- Job: carry a servo motor's torque, 33 N·m at peak and up to 3,860 rpm, to a spur wheel in a robot's waist.
- Datum: the motor's flange face, with distances measured along the shaft.
- Motor shaft: 24 mm, with a shoulder at 7 mm and its end at 42 mm. It has an 8 mm key standing 3 mm proud from 10 to 40 mm, and an M8 thread in its end.
- Wheel: 90 teeth, module 2, 20°, on 120 mm centres, with its face from 22 to 40 mm.
- The motor goes in with the pinion already on it, through a 72 mm bore that ends at 56 mm.
- Grease lubrication. Flanks can't be ground after hardening.
- Yearly need: 40.

A 3:1 step on 120 mm centres makes this a 30-tooth gear, 64 mm over the tips, which passes the 72 mm bore with 4 mm to spare all round. Its teeth are 23 mm long and overlap the wheel by 2.5 mm at each end, so small errors in height don't shorten the contact.

A 40 mm hub carries on to the shaft's shoulder. The whole piece is 35.5 mm long on 35 mm of shaft, so a washer and screw at the end clamp the pinion and don't bottom on the shaft. They finish at 53.5 mm, inside the 56 mm available.

The key sees 33 / 0.012 = 2.8 kN, about 31 MPa on its side. The hub keeps 4.7 mm of wall over the keyway.

It is turned, broached and hobbed from 16MnCr5, then case-hardened. The bore is ground afterwards, because it centres the teeth.

The part in FreeCAD (millimetres):

```python
"""J1 pinion: z = 0 is its toothed end, 42.5 mm from the motor's flange face, and z runs back toward the motor."""

import math
import FreeCAD as App
import Part
from FreeCAD import Vector

LEAD_IN = 0.5

MOTOR_SHAFT = 24
MODULE, TEETH, THINNING = 2, 30, 0.02  # the thinning of the teeth is a part of the module
KEYS = {24: (8, 3), 14: (5, 2), 8: (2, 0.8)}  # DIN 6885: width, and height over the shaft

J1_MOTOR_Z = 280
J1_PINION_Z, J1_PINION_W, J1_PINION_HUB = 237.5, 23, 40
SHAFT_SHOULDER = 7

J1_PINION_L = J1_MOTOR_Z - SHAFT_SHOULDER - J1_PINION_Z
J1_KEYWAY = (KEYS[MOTOR_SHAFT][0], MOTOR_SHAFT / 2 + KEYS[MOTOR_SHAFT][1] + 0.3)


def polar(radius, degrees):
    return Vector(radius * math.cos(math.radians(degrees)), radius * math.sin(math.radians(degrees)), 0)


def turn():
    """The toothed rim, hub and bore, their outer corners broken by LEAD_IN."""
    tip = MODULE * (TEETH + 2) / 2
    hub = J1_PINION_HUB / 2
    bore = (MOTOR_SHAFT + 0.02) / 2
    points = [
        (bore + LEAD_IN, 0),
        (bore, LEAD_IN),
        (bore, J1_PINION_L - LEAD_IN),
        (bore + LEAD_IN, J1_PINION_L),
        (hub - LEAD_IN, J1_PINION_L),
        (hub, J1_PINION_L - LEAD_IN),
        (hub, J1_PINION_W),
        (tip - LEAD_IN, J1_PINION_W),
        (tip, J1_PINION_W - LEAD_IN),
        (tip, LEAD_IN),
        (tip - LEAD_IN, 0),
    ]
    outline = Part.makePolygon([Vector(r, 0, z) for r, z in points + points[:1]])
    body = Part.Face(outline).revolve(Vector(0, 0, 0), Vector(0, 0, 1), 360)
    # the seam lies in a tooth gap and in the keyway
    return body.rotated(Vector(0, 0, 0), Vector(0, 0, 1), 180 / TEETH)


def tooth_gaps():
    """Involute gaps, 20 degrees, with a tooth on +x."""
    pitch, pressure = MODULE * TEETH / 2, math.radians(20)
    base, root, top = pitch * math.cos(pressure), pitch - 1.25 * MODULE, pitch + 1.1 * MODULE

    def involute(a):
        return math.tan(a) - a

    def half_gap(r):
        return math.degrees((math.pi / 2 + THINNING) * MODULE / (2 * pitch) - involute(pressure) + involute(math.acos(min(base / r, 1))))

    def flank(side, radii):
        return Part.Arc(*[polar(r, side * half_gap(r)) for r in radii]).toShape()

    foot = max(base, root + 0.3 * MODULE)
    radii = [foot, (foot + top) / 2, top]
    angle = half_gap(foot)
    outer = Part.makePolygon([polar(top, -half_gap(top)), Vector(top + MODULE, 0, 0), polar(top, half_gap(top))])
    inner = Part.makePolygon([
        polar(foot, angle),
        polar(root + 0.3 * MODULE, angle),
        polar(root, angle / 2),
        Vector(root, 0, 0),
        polar(root, -angle / 2),
        polar(root + 0.3 * MODULE, -angle),
        polar(foot, -angle),
    ])
    outline = Part.Wire([flank(-1, radii), outer, flank(1, radii[::-1]), inner])
    gap = Part.Face(outline).extrude(Vector(0, 0, J1_PINION_W))
    return [gap.rotated(Vector(0, 0, 0), Vector(0, 0, 1), (i + 0.5) * 360 / TEETH) for i in range(TEETH)]


keyway = Part.makeBox(J1_KEYWAY[1], J1_KEYWAY[0], J1_PINION_L, Vector(0, -J1_KEYWAY[0] / 2, 0))
pinion = turn().cut(tooth_gaps()).cut(keyway)

result = pinion
Part.show(result)
```
